The lever of an open knife switch on a toy's battery holder, worked by a child's finger and carrying up to 0.7 A. It swings under the holder's flat top wall on a 4 mm pivot. The pivot leaves it 0.5 mm of height, above a wave washer 10 mm across that presses it against the wall with 51 N. The other contact is riveted 15.6 mm from the pivot. Its spring tongue, 4 mm wide, runs from that rivet squarely toward the holder's open side and presses up from below, with its crest 5.9 mm from the line between pivot and rivet. Angles count from this line, toward the open side. A block round the contact, 5.2 mm wide, must stop the lever when shut, near 20°, and another stops it at 115°. The holder's open side lies 7 mm from that line. Screw heads move in planes square to that line, 34.6 mm from the pivot on the contact's side and 19 mm on the other. 100,000 a year.

The lever must conduct, slide under 51 N and survive fingers, so it is stamped from 0.5 mm DC01 strip and nickel plated.

Its length of 33 mm brings the tip out of the holder when shut, where a finger can reach it, and still keeps it about 3 mm inside the planes of the moving screw heads at both ends of the swing. Friction holds it wherever it is put. With a coefficient of 0.2 on two faces at a mean radius of 4 mm, the tip takes 51 × 0.2 × 2 × 4 / 33 = 2.5 N, light enough for a child.

The eye is 10.4 mm across, so the washer's edges bear on it, and its hole has 0.2 mm of play on the pivot. The arm is 5.7 mm wide. Its edge meets the block beside the contact at 20.4°.

A pip 0.25 mm high, 15.7 mm from the pivot, snaps past the tongue's crest at shut. A long bead stiffens the outer end. Both are pressed downward, so the top face stays flat against the wall.

The model, in CadQuery:

```python
"""Switch blade. From its pivot, along +x. The bead and the detent's pip are pressed downward, so that the top runs flat on the holder's wall."""

import cadquery as cq

PLAY = 0.2
INSIDE_R = 0.5
BLADE_L, BLADE_W, BLADE_T, BLADE_R = 33, 5.7, 0.5, 2
BEAD_L, BEAD_W, BEAD_R, BEAD_H, BEAD_AT = 10, 1.4, 0.6, 0.4, 25
DETENT_D, DETENT_H, DETENT_AT = 0.8, 0.25, (15.7, -1.2)  # a pip that snaps past the crest of the contact's tongue
BLADE_EYE, PIVOT_D = 10.4, 4

blade = (
    cq.Workplane("XY")
    .box(BLADE_L, BLADE_W, BLADE_T, centered=(False, True, False))
    .edges("|Z and >X")
    .fillet(BLADE_R)
    .union(cq.Workplane("XY").circle(BLADE_EYE / 2).extrude(BLADE_T))
    .edges("|Z")
    .edges(cq.selectors.BoxSelector((1, -BLADE_W, -1), (BLADE_EYE / 2 - 0.1, BLADE_W, BLADE_T + 1)))
    .fillet(INSIDE_R)
    .faces(">Z")
    .workplane(origin=(0, 0, 0))
    .hole(PIVOT_D + PLAY)
)

bead_outline = (
    cq.Sketch()
    .rect(BEAD_L + 2 * BEAD_H, BEAD_W + 2 * BEAD_H)
    .vertices()
    .fillet(BEAD_R + BEAD_H)
)
bead = cq.Workplane("XY", origin=(BEAD_AT, 0, 0)).placeSketch(bead_outline).extrude(-BEAD_H, taper=45)
detent = cq.Workplane(
    obj=cq.Solid.makeCone(
        DETENT_D / 2, DETENT_D / 2 + DETENT_H, DETENT_H, pnt=cq.Vector(*DETENT_AT, -DETENT_H)
    )
)

for pressed in (bead, detent):
    blade = blade.union(pressed).cut(pressed.translate((0, 0, BLADE_T)))

result = blade
```
